The battery of a small toy quadcopter is changed by hand through the belly. This piece closes the bay, holds the cell down and carries an optional camera.

Datum: craft centre on the body's seam, x toward the tail, z toward the belly.

- Bay: 28.4 mm wide, from x = -32.5, open toward the tail; its rim, at z = 18.6, ends at x = 34.6.
- Inside the bay: ledges along both sides of the cell, top at z = 15.2, from x = -22.5 to 22.5; a rest under each hinge pin, top at z = 11.15; in front a floor at z = 9.8, with a window from x = -31.9 to -26.5 for the door's nose to swing through; on that floor a post 2.6 mm thick at x = -23, y = 0, top at z = 18.6; behind the cell its leads, which arch up to z = 19.3 at x = 26.6 and must not be pinched.
- Hinge: eyes 2.8 mm wide in both side walls at x = -25.1, z = 13.4, with ramps leading in from the rim. It opens 90 degrees.
- Catch: a deck 0.9 mm thick, top at z = 5, with an opening 6.4 mm wide that ends at x = 34.96.
- Cell: top at z = 18.3. A 2 mm foam pad between should be squeezed by about a third.
- Camera: 20 g, four hooks at x = -14 and 8, y = ±8, each needing a 5 x 2.4 mm slot. Nothing may stand above z = 24.
- Opening force: at most 10 N.
- 60,000 a year.

A door that snaps in and out by hand needs a plastic that springs and stays stiff, so it is ABS, injection moulded.

The plate's inside lies at z = 19.65. That leaves 1.35 mm for the 2 mm pad, which is squeezed by a third. Its outside is at 20.6, under the camera's limit.

At the hinge the nose is rounded to 7.2 mm about the pin, so it turns past the bay's front wall with about 0.3 mm to spare. The 2.6 mm pins reach 0.7 mm into the eyes. They sit on ears freed from the nose by slits, so the ramps can press them in.

At the tail a 1.3 mm flap carries a hook 6 mm wide. Its barb reaches 0.7 mm under the deck's edge, with 0.2 mm of play in height. A slot in the plate above the hook lets the flap bend. Bending from the plate on the 15 mm beside the slot, it would take about 4 N at its foot to free it. But the lips brace its sides down to z = 15.4, and held there right across it would take 19 N. The true force lies between, so the 10 N are not assured and still to be tested; if it takes more, both lips need a slit just ahead of the flap, like those at the ears. The barb can be seen from above past the flap, so the mould opens straight.

The part in CadQuery (millimetres):

```python
"""Battery door."""

import math
import cadquery as cq

WALL = 0.9
FITTING_WALL = 0.95  # the door's plate
DRAFT = 0.6
SLOPE = math.tan(math.radians(DRAFT))
ABOVE = 24  # a height clear of the door
WAIST = 37
SEAT = 5
CATCH_PLAY = 0.2  # behind a barb
BAY_HALF = 14.2
BAY_TOP = 18.6
CELL_W = 25
CELL_PLAY = 0.5
TUB_SIDE = CELL_W / 2 + CELL_PLAY
HINGE_X = -25.1
HINGE_Z = 13.4
HINGE_PIN = 2.6
HINGE_GRIP = 0.8
PIN_CHAMFER = 0.15
EAR_R = 2.2
EAR_SLIT = 1.2
CHEEK_T = 1.05
DOOR_TOP = 20.6
DOOR_LIP = 15.4
DOOR_REAR = 34.6
DOOR_GAP = 0.2
DOOR_EDGE_R = 2
BAY_FRONT = HINGE_X - (DOOR_TOP - HINGE_Z) - DOOR_GAP
FLAP_T = 1.3
FLAP_RETURN = 1.5
HOOK_W = 6
HOOK_L = 2.9
HOOK_BARB = 0.9
DOOR_SLOT = (31.6, DOOR_REAR - FLAP_T, 6.5)
HOOK_LEAD = 0.6  # the ramp starts so far inside the flap: swinging down, the tip stands 0.5 further out than when shut
FLAP_FOOT = DOOR_REAR + (DOOR_TOP - SEAT) * SLOPE
CAMERA_EYES, CAMERA_EYE = [(-14, 8), (8, 8)], (5, 2.4)  # take the four hooks of the optional camera


def both_sides(*points):
    return [(x, side * y) for x, y in points for side in (1, -1)]


def block(x0, x1, y0, y1, tip, root):
    """A drafted rib or pocket with these sides at its tip."""
    flare = 2 * abs(tip - root) * SLOPE
    return (
        cq.Workplane("XY", origin=((x0 + x1) / 2, (y0 + y1) / 2, root))
        .rect(abs(x1 - x0) + flare, abs(y1 - y0) + flare)
        .extrude(tip - root, taper=DRAFT)
    )


def brick(x0, x1, y0, y1, z0, z1):
    return cq.Workplane("XY", origin=(x0, y0, z0)).box(x1 - x0, y1 - y0, z1 - z0, centered=False)


def door_body(inset=0, cheek=0, flap=0):
    """Round nose, plate and rear flap; with the walls of plate, cheeks and flap, the room under them."""
    nose, top = DOOR_TOP - HINGE_Z - inset, DOOR_TOP - inset
    half = BAY_HALF - DOOR_GAP - cheek - (ABOVE - DOOR_LIP) * SLOPE
    diagonal = nose * math.sqrt(0.5)
    return (
        cq.Workplane("XZ")
        .moveTo(HINGE_X - nose, HINGE_Z)
        .threePointArc((HINGE_X - diagonal, HINGE_Z + diagonal), (HINGE_X, top))
        .lineTo(DOOR_REAR - flap + inset * SLOPE, top)
        .lineTo(FLAP_FOOT - flap, SEAT)
        .lineTo(HINGE_X - nose, SEAT)
        .close()
        .extrude(WAIST, both=True)
        .edges("|Y").edges(">Z").edges(">X")
        .fillet(DOOR_EDGE_R - inset)
        .intersect(block(-2 * WAIST, 2 * WAIST, -half, half, ABOVE, 0))
        .faces("<Y or >Y").edges("not <Z")
        .fillet(0.75 * DOOR_EDGE_R - inset)
    )


def door_ear():
    """Side of the door under its lip, round the pin."""
    flare = (DOOR_LIP - HINGE_Z) * SLOPE
    return (
        cq.Workplane("XZ")
        .moveTo(HINGE_X - EAR_R, HINGE_Z)
        .threePointArc((HINGE_X, HINGE_Z - EAR_R), (HINGE_X + EAR_R, HINGE_Z))
        .lineTo(HINGE_X + EAR_R + flare, DOOR_LIP)
        .lineTo(HINGE_X - EAR_R - flare, DOOR_LIP)
        .close()
        .extrude(WAIST, both=True)
    )


def ear_slits():
    """They free each ear from the nose, so that it can spring in."""
    front = HINGE_X - EAR_R - (BAY_TOP - HINGE_Z) * SLOPE
    slit = block(front - EAR_SLIT, front, TUB_SIDE - 1, BAY_HALF + 1, BAY_TOP, DOOR_LIP)
    return slit.mirror("XZ", union=True)


def make_battery_door():
    half = BAY_HALF - DOOR_GAP
    catch = SEAT - WALL - CATCH_PLAY
    door = door_body().cut(door_body(FITTING_WALL, CHEEK_T, FLAP_T))

    # the sides are cut back to lips and ears
    below_lip = (
        cq.Workplane("XZ")
        .polyline([
            (BAY_FRONT - 1, 0),
            (FLAP_FOOT - FLAP_RETURN + DOOR_LIP * SLOPE, 0),
            (FLAP_FOOT - FLAP_RETURN, DOOR_LIP),
            (BAY_FRONT - 1, DOOR_LIP),
        ])
        .close()
        .extrude(WAIST, both=True)
        .cut(door_ear())
    )
    door = door.cut(below_lip).cut(ear_slits())
    door = door.cut(brick(*DOOR_SLOT[:2], -DOOR_SLOT[2], DOOR_SLOT[2], DOOR_TOP - DOOR_EDGE_R + 0.3, ABOVE))
    eyes = (
        cq.Workplane("XY", origin=(0, 0, DOOR_TOP))
        .pushPoints(both_sides(*CAMERA_EYES))
        .rect(*CAMERA_EYE)
        .extrude(-2 * FITTING_WALL)
        .edges("|Z")
        .fillet(0.5)
    )
    door = door.cut(eyes)

    # pins that snap into the walls of the bay
    stub = (
        cq.Workplane("XZ", origin=(HINGE_X, -(half - WALL / 2), HINGE_Z))
        .circle(HINGE_PIN / 2)
        .extrude(WALL / 2 + DOOR_GAP + HINGE_GRIP)
        .faces("<Y").edges()
        .chamfer(PIN_CHAMFER)
    )
    door = door.union(stub).union(stub.mirror("XZ"))

    # latch hook
    hook = (
        cq.Workplane("XZ")
        .polyline([
            (FLAP_FOOT - FLAP_T, SEAT),
            (FLAP_FOOT - FLAP_T + 0.03, SEAT - HOOK_L),
            (FLAP_FOOT - HOOK_LEAD, SEAT - HOOK_L),
            (FLAP_FOOT + HOOK_BARB, catch - 0.2),
            (FLAP_FOOT + HOOK_BARB, catch),
            (FLAP_FOOT, catch),
            (FLAP_FOOT, SEAT),
        ])
        .close()
        .extrude(HOOK_W / 2, both=True)
    )
    return door.union(hook)


result = make_battery_door()
```
